Around the propeller of a pool cleaner, water has to be gathered from all sides and led up to the outlet in the deck, 15 m³ an hour. The part stands on four round bosses, 44 mm from the propeller's axis at 45° to the machine's length and with holes for 3.5 mm screws; from their tops as zero, the motor cover lies 9 mm below, the propeller, 59 mm across, turns between 16 and 38 mm up, and the deck's underside is at 70 mm with an opening of 63 mm. It is always wet with chlorinated water, and 40,000 are needed a year.

The propeller works best in a close tube, but the water arrives sideways at its foot. So the upper part is a tube of 62 mm bore with a wall of 2.2 mm, and the lower part is mostly open.

Four windows, 9.5 mm high, leave a leg about 13 mm wide over each boss. With the 9 mm gap beneath, the inlet is about 3,300 mm², more than the bore's 3,020 mm², so it does not throttle the pump. Below the propeller the bore flares from 62 to 70 mm over 5 mm of height, which turns the water in smoothly.

The tube ends at 69 mm, 1 mm under the deck. With a gap of 0.3 mm less water would slip back to the inlet, but the deck could land on the tube: hull, motor box, cover, duct and deck set the gap with about 320 mm of moulded height, which at ±0.2% can shift it by 0.6 mm. Of 1 mm, at least 0.4 mm is left. The gap of 1 mm is about 190 mm², 6% of the bore, and lets somewhat more water slip back. The bore narrows by 1.2 mm toward the top, which lets the mould's core draw out downward. Plain PP is enough: the duct carries only water, and does not swell.

CAD program (build123d, mm):

```python
"""Duct."""

import math
from build123d import *

def tan(angle):
    return math.tan(math.radians(angle))


WALL = 2.5
GRILLE_FLOOR = 194.5
GRILLE_D = 62
DUCT_FOOT, DUCT_MOUTH, DUCT_SCREW_R = 122, 136, 44


def ruled(*wires):
    return Solid.make_loft(wires, ruled=True)


def slice_of(points, z0, z1, draft=0):
    """A polygon raised from z0 to z1."""
    face = Face(Wire.make_polygon([(*p, z0) for p in points]))
    if not draft:
        return Solid.extrude(face, (0, 0, z1 - z0))
    e, hand = abs(z1 - z0) * tan(draft), math.copysign(1, face.normal_at().Z)
    ways = [(Vector(*b) - Vector(*a)).normalized() for a, b in zip(points, points[1:] + points[:1])]
    inward = [Vector(-w.Y, w.X) * hand for w in ways]
    top = [Vector(*p, z1) + (a + b) * (e / (1 + a.dot(b))) for p, a, b in zip(points, inward[-1:] + inward, inward)]
    return ruled(face.outer_wire(), Wire.make_polygon(top))


def duct_windows():
    """Four wide windows, which leave a leg under each screw."""
    return [Rot(0, 0, 90 * k) * slice_of([(9, 0), (60, -51), (60, 51)], -1, DUCT_MOUTH - DUCT_FOOT - 4.5, 2) for k in range(4)]


r, mouth, top = GRILLE_D / 2, DUCT_MOUTH - DUCT_FOOT, GRILLE_FLOOR - WALL - 1 - DUCT_FOOT  # ends 1 under the deck, which can sit 0.6 lower
with BuildPart() as duct:
    with BuildSketch(Plane.XZ):
        Polygon((r + 4.2, 0), (DUCT_SCREW_R + 5, 0), (DUCT_SCREW_R + 5, WALL), (r + 6.4, WALL), (r + 6.2, mouth - 4), (r + 2.2, mouth + 1), (r + 1.6, top), (r - 0.6, top), (r, mouth), (r + 4, mouth - 5), align=None)
    revolve(axis=Axis.Z)
    add(duct_windows(), mode=Mode.SUBTRACT)
    with PolarLocations(DUCT_SCREW_R, 4, 45):
        Hole(1.9)

result = duct.part
```
